The front beam of a gantry bridge guides one side of the head; it has no drive. 30 a year. Measure from the beam's middle and from its base. Two brackets hold the base, each with three M6 screws on its centre line, at 474, 524 and 574 either way. The base stands upright, so weight acts across the beam.

The carriage runs on groove rollers for two 10 mm hardened rods, 53 apart and 44 above the base. The rollers' rims stand 59.3 apart, from 34.5 to 53.5 above the base; above them the carriage clears 66 wide and 67.4 high. Its load is 130 N, and 940 N more if the tool jams; under 130 N the beam should bend by less than 0.2 mm.

An end plate closes each end with two M6 screws, 20 apart at the rods' level. A switching strip, 230 x 20 x 8, lies under the carriage with its middle at 250 to one side, on M4 screws 210 apart. A sensor at 67.4 must see it from 2 to 3 mm. The side walls are 1,240 apart.

Two straight seats over more than a metre would be slow to mill, so I let the section make them: a hollow 6063-T6 extrusion, 56 wide and 66 high, whose lips are rolled shut over the rods. A web at the rods' level ties both seats together. The shut lips are 58.4 across, which leaves 0.45 to the rollers' rims on each side.

The whole section has at least 180,000 mm⁴ across the width. For 130 N in the middle of the 948 mm between the inner screws, the sag is at most 130 x 948³ / (48 x 70,000 x 180,000) = 0.18 mm.

The base has a T-slot for the brackets' nuts, so the beam can shift lengthwise while it is set. Each flank has one too. Cut to 1,194, the beam covers all the bracket screws and leaves 23 to each wall for the end plate. Two ports in the web are tapped M6, 20 deep, for that plate.

On top is a trough 42 wide and 9 deep. The strip lies in it with its face 65 above the base, 2.4 from the sensor. A rib under the trough's floor gives its M4 screws 6.5 mm of thread.

The model, in CadQuery:

```python
"""Guide beam."""

import cadquery as cq

SLOT_W, SLOT_LIP, SLOT_INNER, SLOT_KNEE, SLOT_DEPTH = 8.2, 2.1, 16.5, 5, 9
END_THREAD = 20
DOWEL_D = 4
BODY_W, BODY_H, AXIS_H, SIDE_SLOT_H = 56, 66, 44, 17
TROUGH_W, TROUGH_H, PORT_Y = 42, 57, 10
ROD_D, ROD_Y = 10, 26.5
LIP_T, LIP_REACH = 1.5, 2.7  # the lips that are rolled over each rod
LINE_SIZE, BASE_LINES, SIDE_LINES = (2, 0.8), (14, 21), (5, 32)  # fine grooves along the profile
DOWEL_Y, RIB_SIZE = 17.5, (8, 6.5)  # bosses on the web, which stay undrilled in this beam; a rib under the trough
GUIDE_L = 1194
DOG_AT = 250
DOG_SCREWS = 105
SIDES = (-1, 1)

wall, half = 2.5, BODY_W / 2


def section(*points):
    """Across the beam, at its low end: x is its width, y its height."""
    return cq.Workplane("YZ", origin=(-GUIDE_L / 2, 0, 0)).pushPoints(points or [(0, 0)])


def pair(y, z):
    return [(s * y, z) for s in SIDES]


def t_slot(grow=0):
    """The slot's outline under a face at y = 0; grow gives the wall round it."""
    floor = SLOT_INNER / 2 - (SLOT_DEPTH - SLOT_KNEE)
    half = [(SLOT_W / 2, 0), (SLOT_W / 2, -SLOT_LIP), (SLOT_INNER / 2, -SLOT_LIP), (SLOT_INNER / 2, -SLOT_KNEE), (floor, -SLOT_DEPTH)]
    if grow:
        half = [(SLOT_INNER / 2 + grow, 0), (SLOT_INNER / 2 + grow, -SLOT_KNEE - 0.4 * grow), (floor + 0.4 * grow, -SLOT_DEPTH - grow)]
    return [(-x, y) for x, y in half] + half[::-1]


def slots(grow=0):
    """The slots in the base and in both sides, along the whole beam."""
    slot = cq.Workplane("YZ", origin=(-GUIDE_L / 2, 0, 0)).polyline(t_slot(grow)).close().extrude(GUIDE_L)
    cutters = slot.rotate((0, 0, 0), (1, 0, 0), 180)
    for s in SIDES:
        cutters = cutters.union(slot.rotate((0, 0, 0), (1, 0, 0), -90 * s).translate((0, s * half, SIDE_SLOT_H)))
    return cutters


voids = (
    section((0, TROUGH_H / 2)).rect(BODY_W - 2 * wall, TROUGH_H - 2 * wall).extrude(GUIDE_L)
    .cut(slots(wall))
    # the web that ties the rods' seats and carries the screw ports
    .cut(section((0, AXIS_H)).rect(BODY_W, 4).extrude(GUIDE_L))
    .cut(section(*pair(PORT_Y, AXIS_H)).circle(5.5).extrude(GUIDE_L))
    .cut(section(*pair(DOWEL_Y, AXIS_H)).circle(DOWEL_D / 2 + wall).extrude(GUIDE_L))
    .cut(section((0, TROUGH_H)).rect(RIB_SIZE[0], 2 * RIB_SIZE[1]).extrude(GUIDE_L))
    .cut(section(*pair(ROD_Y, AXIS_H)).circle(ROD_D / 2 + 3).extrude(GUIDE_L))
    .cut(section(*pair(half, TROUGH_H)).rect(BODY_W - TROUGH_W, 2 * (TROUGH_H - AXIS_H)).extrude(GUIDE_L))
)

lips = (
    section(*pair(ROD_Y, AXIS_H)).circle(ROD_D / 2 + LIP_T).extrude(GUIDE_L)
    .intersect(section((0, AXIS_H)).rect(2 * (ROD_Y + LIP_REACH), BODY_H).extrude(GUIDE_L))
)

base_lines = [(s * y, 0) for s in SIDES for y in BASE_LINES]
side_lines = [(s * half, z) for s in SIDES for z in SIDE_LINES]

body = (
    section((0, BODY_H / 2)).rect(BODY_W, BODY_H).extrude(GUIDE_L)
    .edges("|X").fillet(1)
    .union(lips)
    .cut(section(*base_lines).rect(LINE_SIZE[0], 2 * LINE_SIZE[1]).extrude(GUIDE_L))
    .cut(section(*side_lines).rect(2 * LINE_SIZE[1], LINE_SIZE[0]).extrude(GUIDE_L))
    .cut(voids)
    .cut(slots())
    # the trough, in which the switching strip lies
    .cut(section((0, BODY_H)).rect(TROUGH_W, 2 * (BODY_H - TROUGH_H)).extrude(GUIDE_L))
    .cut(section(*pair(half, TROUGH_H + 1)).rect(7, 10).extrude(GUIDE_L).edges("|X").fillet(1))
    .cut(section(*pair(ROD_Y, AXIS_H)).circle(ROD_D / 2).extrude(GUIDE_L))
    .cut(section(*pair(PORT_Y, AXIS_H)).circle(2.5).extrude(GUIDE_L))
)

# M6 threads in the screw ports at both ends
for s in SIDES:
    body = body.cut(
        cq.Workplane("YZ", origin=(s * GUIDE_L / 2, 0, 0))
        .pushPoints(pair(PORT_Y, AXIS_H))
        .circle(6 / 2)
        .extrude(-s * END_THREAD)
    )

# M4 threads through the rib
body = body.cut(
    cq.Workplane("XY", origin=(DOG_AT, 0, TROUGH_H))
    .pushPoints(pair(DOG_SCREWS, 0))
    .circle(4 / 2)
    .extrude(-RIB_SIZE[1])
)

result = body
```
